- Job: joins a robot arm's foot to the top of its floor column. 3,000 a year.
- Datum: the column's axis; angles seen from above.
- Below: a twelve-sided aluminium column, 138 mm across flats. It has four M8 threads, 22 mm deep, on a 114 mm circle at 0, 90, 180 and 270°. Open slots run down the middle of its faces, one of them at 45°. Under each foot screw there is room for a screw tip, 9 mm wide and 8 mm deep.
- Above: the arm's foot, a flat ring of 90 mm bore and 149 mm outside. It has four 8.5 mm holes on a 132 mm circle at 45, 135, 225 and 315°; M8 heads seat 8 mm above its underside. Two 8 mm dowel holes, 8 mm deep, lie on the same circle at 15 and 195°.
- Load when a joint stops dead: 330 N m tipping, 290 N m about the axis.
- Indoors, coolant mist.

The foot's screws fall on the column's open slots, so they can't thread into it. The plate must hold their threads and pass its own screws down to the column's circle.

It is a 149 mm disc of 6061-T6, as wide as the foot, turned from a slice of bar, then drilled, tapped and anodised. Its 16 mm thickness gives the foot screws a thread of twice their diameter. Tipping in line with a screw is worst and pulls the farthest one with 330,000 × 141 / (141² + 2 × 75² + 8²) = 1.5 kN. M8x30 screws end 6 mm below the plate, within the room in the column.

The column screws' heads lie under the foot, so they sink into 14 mm counterbores, 9 mm deep: an 8 mm head stays 1 mm below the face, with 7 mm of metal under it.

Two dowel holes, 8 mm deep, take the turning load: 290 / 0.132 = 2.2 kN each, or less than 40 MPa on the aluminium.

The model, in CadQuery:

```python
"""Adapter plate."""

import math
import cadquery as cq

LEAD = 0.5  # lead-in chamfer
CLEARANCE = {2: 2.4, 3: 3.4, 4: 4.5, 8: 8.5}
COLUMN_SCREW_R = 57
COLUMN_SCREW_ANGLES = (0, 90, 180, 270)
ADAPTER_T = 16
COUNTERBORE_D, COUNTERBORE = 14, 9
FOOT_R = 74.5
FOOT_BOLT_R = 66
FOOT_BOLT_ANGLES = (45, 135, 225, 315)
DOWEL_D, DOWEL_R, DOWEL_DEPTH, DOWEL_ANGLES = 8, 66, 8, (15, 195)


def polar(r, angle):
    return (r * math.cos(math.radians(angle)), r * math.sin(math.radians(angle)))


def circle_of(r, angles):
    return [polar(r, a) for a in angles]


piece = (
    cq.Workplane("XY")
    .circle(FOOT_R)
    .extrude(ADAPTER_T)
    .faces("<Z or >Z")
    .edges()
    .chamfer(LEAD)
)
piece = (
    piece.faces(">Z")
    .workplane(origin=(0, 0, ADAPTER_T))
    .pushPoints(circle_of(COLUMN_SCREW_R, COLUMN_SCREW_ANGLES))
    .cboreHole(CLEARANCE[8], COUNTERBORE_D, COUNTERBORE)
)
piece = (
    piece.faces(">Z")
    .workplane(origin=(0, 0, ADAPTER_T))
    .pushPoints(circle_of(FOOT_BOLT_R, FOOT_BOLT_ANGLES))
    .hole(8)
)
piece = (
    piece.faces(">Z")
    .workplane(origin=(0, 0, ADAPTER_T))
    .pushPoints(circle_of(DOWEL_R, DOWEL_ANGLES))
    .hole(DOWEL_D, DOWEL_DEPTH)
)

result = piece
```
